Please design the spindle of a door closer: it takes torque from the arm and drives a rack in the piston. Distances are from the middle of its length, the same both ways.

The rack has module 1, 20 degrees, with its reference line 7.3 mm from the spindle's axis, and is about 32 mm wide. A turn of 216 degrees must move it 24.5 mm. Thrust washers, 12.1 mm in bore, lie from 17.0 to 17.5 mm. Needle cups for a 12 mm shaft run from 17.7 to 27.7 mm, then O-rings, 12 x 2, to 30.4 mm. The arm has a 9.1 mm square hole. It seats at 32 mm, its back is at 40.5 mm, and an M6 screw holds it. It must fit either end, in line with the same tooth. The spindle goes in through a 19 mm hole.

Worst torque is 26 N m. We build 100,000 a year.

The travel fixes the pitch radius: 24.5 mm over 3.77 rad is 6.5 mm, so 13 teeth. Unshifted, their roots would lie at 5.25 mm radius, inside the 12 mm journals, and the hob would cut into these. A shift of 0.8 lifts the roots to 6.05 mm.

The gear is 33.6 mm long, leaving 0.2 mm to each washer. Its 16 mm tip diameter passes the entry hole.

Each end has a 9 mm square. With its M6 hole taken out, 26 N m gives about 200 MPa in shear, fair for hardened 16MnCr5. The square ends at 39.5 mm, 1 mm short of the arm's back, so the screw clamps the arm and not the spindle. The corners are turned to 11.4 mm, and a short cone leads up to the journal, so the seals slide on uncut.

The piece is turned, tapped, milled, hobbed, case-hardened and ground on the journals. A mark on each end shows the timing.

CAD program (FreeCAD, mm):

```python
"""Pinion. Both squares have a flat in line with the tooth on the x axis."""

from math import acos, cos, pi, radians, sin, tan
import FreeCAD as App
import Part
from FreeCAD import Vector

MODULE = 1
TEETH = 13
SHIFT = 0.8
PRESSURE = 20
PITCH_R = MODULE * TEETH / 2
TIP_R, ROOT_R = 8, PITCH_R - MODULE * (1.25 - SHIFT)  # the tips are shortened to a land of 0.6
GEAR_Y, GEAR_CHAMFER, JOURNAL, JOURNAL_Y = 16.8, 0.6, 12, 32
SQUARE, SQUARE_Y, MARK = 9, 39.5, 0.4
CORNERS_D, CONE_L = 11.4, 0.8  # the square's corners pass inside the seals, and a cone lifts these on to the journal
SPINDLE_THREAD, SPINDLE_TAPPED, SPINDLE_DRILL, SPINDLE_DRILLED, SPINDLE_SINK = 6, 13, 5, 15.5, 7  # M6


def section(*points):
    """Half section of a round piece, from (diameter, z) points."""
    # drawn on the -x side, so that the seam falls between two teeth
    corners = [Vector(-d / 2, 0, z) for d, z in points]
    return Part.Face(Part.makePolygon(corners + corners[:1]))


def point(d, angle=140):
    """Length of a drill's point."""
    return d / 2 / tan(radians(angle / 2))


def polar(r, a):
    """The point at radius r and angle a, in radians."""
    return Vector(r * cos(a), r * sin(a), 0)


def spline(points):
    """A smooth curve through the points."""
    curve = Part.BSplineCurve()
    curve.interpolate(points)
    return curve


def gear():
    """The pinion's involute outline, with a tooth on the x axis."""
    involute = lambda a: tan(a) - a
    base = PITCH_R * cos(radians(PRESSURE))
    half = (pi / 2 + 2 * SHIFT * tan(radians(PRESSURE))) / TEETH + involute(radians(PRESSURE))
    radii = [base + (TIP_R - base) * (k / 4) ** 2 for k in range(5)]
    flank = [(r, half - involute(acos(base / r))) for r in radii]  # radius, angle from the tooth's middle
    pitch = 2 * pi / TEETH
    outline = []
    for k in range(TEETH):
        mid = k * pitch
        rising = [polar(r, mid - a) for r, a in flank]
        falling = [polar(r, mid + a) for r, a in flank[::-1]]
        outline += [
            Part.LineSegment(polar(ROOT_R, mid - half), rising[0]),
            spline(rising),
            Part.Arc(rising[-1], polar(TIP_R, mid), falling[0]),
            spline(falling),
            Part.LineSegment(falling[-1], polar(ROOT_R, mid + half)),
            Part.Arc(polar(ROOT_R, mid + half), polar(ROOT_R, mid + pitch / 2), polar(ROOT_R, mid + pitch - half)),
        ]
    return Part.Face(Part.Wire([curve.toShape() for curve in outline]))


tapped, drilled = SQUARE_Y - SPINDLE_TAPPED, SQUARE_Y - SPINDLE_DRILLED
blank = section(
    (0, 0), (2 * TIP_R, 0), (2 * TIP_R, GEAR_Y - GEAR_CHAMFER), (2 * (TIP_R - GEAR_CHAMFER), GEAR_Y),
    (JOURNAL, GEAR_Y), (JOURNAL, JOURNAL_Y - CONE_L), (CORNERS_D, JOURNAL_Y), (CORNERS_D, SQUARE_Y - 0.5),
    (CORNERS_D - 1, SQUARE_Y), (SPINDLE_SINK, SQUARE_Y),
    (SPINDLE_THREAD, SQUARE_Y - (SPINDLE_SINK - SPINDLE_THREAD) / 2), (SPINDLE_THREAD, tapped),
    (SPINDLE_DRILL, tapped), (SPINDLE_DRILL, drilled), (0, drilled - point(SPINDLE_DRILL)),
).revolve(Vector(0, 0, 0), Vector(0, 0, 1), 360)
around_square = Part.makeCylinder(JOURNAL, SQUARE_Y - JOURNAL_Y, Vector(0, 0, JOURNAL_Y)).cut(
    Part.makeBox(SQUARE, SQUARE, SQUARE_Y - JOURNAL_Y, Vector(-SQUARE / 2, -SQUARE / 2, JOURNAL_Y))
)
mark = Part.Face(Part.makePolygon([
    Vector(0, MARK, SQUARE_Y), Vector(0, 0, SQUARE_Y + MARK), Vector(0, -MARK, SQUARE_Y),
    Vector(0, 0, SQUARE_Y - MARK), Vector(0, MARK, SQUARE_Y),
])).extrude(Vector(SQUARE, 0, 0))

upper = blank.cut(around_square).cut(mark).common(gear().extrude(Vector(0, 0, SQUARE_Y)))
pinion = upper.fuse(upper.mirror(Vector(0, 0, 0), Vector(0, 0, 1))).removeSplitter()

result = pinion
Part.show(result)
```
